This cover on top of a pool robot frames the key and two lamps and carries the hinge of the filter lid. From the middle of its seat's front edge, measured rearward, sideways and up, the seat is 118 mm long and 84 mm wide, widening to 124; 3.5 mm screws stand at (25, ±28) and (105, ±48). A silicone keypad lies flush in a 28 × 60 mm cup centred at 94, with a 9 mm button in the middle that reaches 7.6 mm up and 6 × 14 mm lamp bars at ±18. The hinge axis is 3 mm ahead and 25.5 up: two 4 mm pins, knurled to 4.25 on their outer half, are fixed here and turn in lid knuckles that end at ±28; the open lid lands about 30 mm behind the front edge with up to 100 N. Sun, chlorine, 20,000 a year.

Sun and pool water point to ASA, and the shape is a shallow shell open below, so it is moulded with one core and a small slide from the side for each hinge eye. The eyes overhang the front wall by 8 mm, so each slide forms the eye's underside as well as its hole. The top is 2.2 mm thick, slopes down to the rear by 6°, and leaves the button standing about 1.3 mm proud.

The hinge lugs are 4.2 mm thick with 10 mm eyes, and start 0.3 mm outside the lid's knuckles. Their 3.96 mm holes grip the pins' knurls. Below each lug a rib runs back to the front screw, so a pull on the lid goes into the screw and not into the thin top.

The open lid would dent an unsupported top, so a cross rib stands under the landing line, 30 mm behind the front edge.

Round the keys, a rim reaches down to the seat and keeps the keypad's edge in its cup. The openings leave about half a millimetre round button and lamp bars. The four screws sit in sunk wells.

The model, in build123d:

```python
"""Control panel. A rim keeps the keypad in its cup; the open lid lands over the cross rib.

x points forward, y left and z up; the middle of the seat's front edge is at (-13, 0, 243).
"""

import math
from build123d import *

DRAFT = 1.0
FINE_DRAFT = 0.6
CLEAR = {2.2: 2.6, 2.9: 3.4, 3.5: 4.0, 4.2: 4.8}
PANEL = [(-13, 42, 3), (-131, 62, 10)]
PANEL_Z, PANEL_SLOPE = 260.5, 6
PANEL_SEAT_Z, PANEL_SCREWS = 243, ((-38, 28), (-118, 48))
KEYS_X = -107
KEY_CUP = (28, 60)
BUTTON_D = 9
LAMP_Y = 18
HINGE_X = -10
HINGE_Z = 268.5
HINGE_Y = 28
EYE_R, PIN_HOLE, STOP_X = 5, 3.96, -43


def tan(degrees):
    return math.tan(math.radians(degrees))


def tilted(z, slope, x=0):
    """The plane through (x, 0, z) that rises toward the front by slope degrees."""
    return Plane((x, 0, z), (1, 0, tan(slope)), (-tan(slope), 0, 1))


SIDE = Plane.XZ  # x, z and the distance out to the right
PANEL_TOP = tilted(PANEL_Z, PANEL_SLOPE)


def rect(x0, x1, y0, y1, r=0):
    return [(x0, y0, r), (x1, y0, r), (x1, y1, r), (x0, y1, r)]


def pad(x, y, length, width, r=0):
    return rect(x - length / 2, x + length / 2, y - width / 2, y + width / 2, r)


def whole(half):
    """A symmetric outline from the corners of its left half."""
    return [*half, *((x, -y, *r) for x, y, *r in reversed(half) if y)]


def outline(corners, inset=0.0):
    """A closed wire through corners (x, y, radius), moved inward by inset."""
    points = [Vector(*c[:2]) for c in corners]
    way = math.copysign(1, sum(a.cross(b).Z for a, b in zip(points, points[1:] + points[:1])))
    bends = []
    for k, corner in enumerate(corners):
        a, b = (points[k] - points[k - 1]).normalized(), (points[(k + 1) % len(points)] - points[k]).normalized()
        turn, left = math.atan2(a.cross(b).Z, a.dot(b)), Vector(-(a + b).Y, (a + b).X).normalized()
        hand, tip = math.copysign(1, turn), points[k] + left * (way * inset / math.cos(turn / 2))
        r = max(corner[2] - inset * way * hand, 0.2) if any(corner[2:]) else 0
        reach = r * math.tan(abs(turn) / 2)
        bends.append((tip - a * reach, tip + left * (hand * r * (1 / math.cos(turn / 2) - 1)), tip + b * reach))
    edges = []
    for bend, following in zip(bends, bends[1:] + bends[:1]):
        if bend[0] != bend[2]:
            edges.append(Edge.make_three_point_arc(*bend))
        edges.append(Edge.make_line(bend[2], following[0]))
    return Wire(edges)


def skin(*sections, ruled=True):
    """A loft through sections (plane, corners, inset)."""
    return Solid.make_loft([plane * outline(corners, inset) for plane, corners, inset in sections], ruled)


def prism(corners, start, end, draft=DRAFT, inset=0.0, on=Plane.XY):
    """An extrusion of the outline from height start to end; it narrows toward end by draft."""
    if not draft:
        return Solid.extrude(on.offset(start) * Face(outline(corners, inset)), on.z_dir * (end - start))
    return skin((on.offset(start), corners, inset), (on.offset(end), corners, inset + abs(end - start) * tan(draft)))


def post(x, y, start, end, d, draft=FINE_DRAFT, on=Plane.XY):
    """A round boss or core pin, d across at height start; it narrows toward end by draft."""
    base, length = Plane(on.from_local_coords((x, y, start)), on.x_dir, on.z_dir * (end - start)), abs(end - start)
    return Solid.make_cone(d / 2, d / 2 - length * tan(draft), length, base) if draft else Solid.make_cylinder(d / 2, length, base)


def across(profile, inset=0.0, half=220):
    """A side profile (x, z, radius) drawn across the whole width."""
    return prism(profile, -half, half, 0, inset, SIDE)


def below(plane, offset=0.0):
    return prism(pad(0, 0, 900, 900), offset, offset - 400, 0, on=plane)


def paired(*solids):
    """Features of one side with their mirror images."""
    return [*solids, *(s.mirror(Plane.XZ) for s in solids)]


def cut(*tools):
    add(list(tools), mode=Mode.SUBTRACT)


def eye(profile, x, z):
    """A hinge eye about (x, z) on its lug, drawn across the whole width."""
    return across(profile, half=60) + post(x, z, -60, 60, 2 * EYE_R, 0, SIDE)


def knuckles(blank, start, end, z):
    """The two slices of an eye that stay, with drafted cheeks."""
    return paired(blank & prism(rect(-50, 50, start - 0.2, end + 0.2), z - 19, z + 19, FINE_DRAFT))


def panel_eye():
    return eye([(HINGE_X - 2.5, HINGE_Z - 4), (HINGE_X, HINGE_Z + EYE_R - 0.1), (HINGE_X - 3.9, HINGE_Z + 3), (HINGE_X - 13.5, 257), (PANEL[0][0] - 0.5, 257)], HINGE_X, HINGE_Z)


def panel_pin_holes():
    return paired(post(HINGE_X, HINGE_Z, HINGE_Y, HINGE_Y + 8, PIN_HOLE, 0, SIDE))


def panel_wells(wall=0.0):
    return paired(*(post(x, y, PANEL_SEAT_Z + 2 - wall, 262, 7.4 + 2 * wall, -DRAFT) for x, y in PANEL_SCREWS))


with BuildPart() as panel:
    add(prism(whole(PANEL), PANEL_SEAT_Z, 265) & below(PANEL_TOP))
    fillet(panel.faces().sort_by(Axis.Z)[-1].edges(), 1)
    rim = prism(pad(KEYS_X, 0, *KEY_CUP, 5), PANEL_SEAT_Z, 262, -DRAFT, 0.8) - prism(pad(KEYS_X, 0, *KEY_CUP, 5), PANEL_SEAT_Z, 262, DRAFT, 2.4)
    ribs = [prism(pad(STOP_X, 0, 1.4, 2 * PANEL_SCREWS[0][1] - 3), PANEL_SEAT_Z, 265, -FINE_DRAFT), *paired(prism(rect(PANEL_SCREWS[0][0], 0, HINGE_Y + 1.5, HINGE_Y + 3.3), PANEL_SEAT_Z, 265, -FINE_DRAFT))]
    cut((prism(whole(PANEL), PANEL_SEAT_Z, 265, inset=2) & below(PANEL_TOP, -2.2)).cut(rim, *panel_wells(2), *ribs))
    cut(*panel_wells(), *paired(*(post(x, y, PANEL_SEAT_Z, 250, CLEAR[3.5], 0) for x, y in PANEL_SCREWS)))
    cut(post(KEYS_X, 0, PANEL_SEAT_Z, 262, BUTTON_D + 0.8, 0), *paired(prism(pad(KEYS_X, LAMP_Y, 6.6, 14.6, 3), PANEL_SEAT_Z, 262, 0)))
    add(knuckles(panel_eye(), HINGE_Y + 0.3, HINGE_Y + 4.5, HINGE_Z))
    cut(*panel_pin_holes())

result = panel.part
```
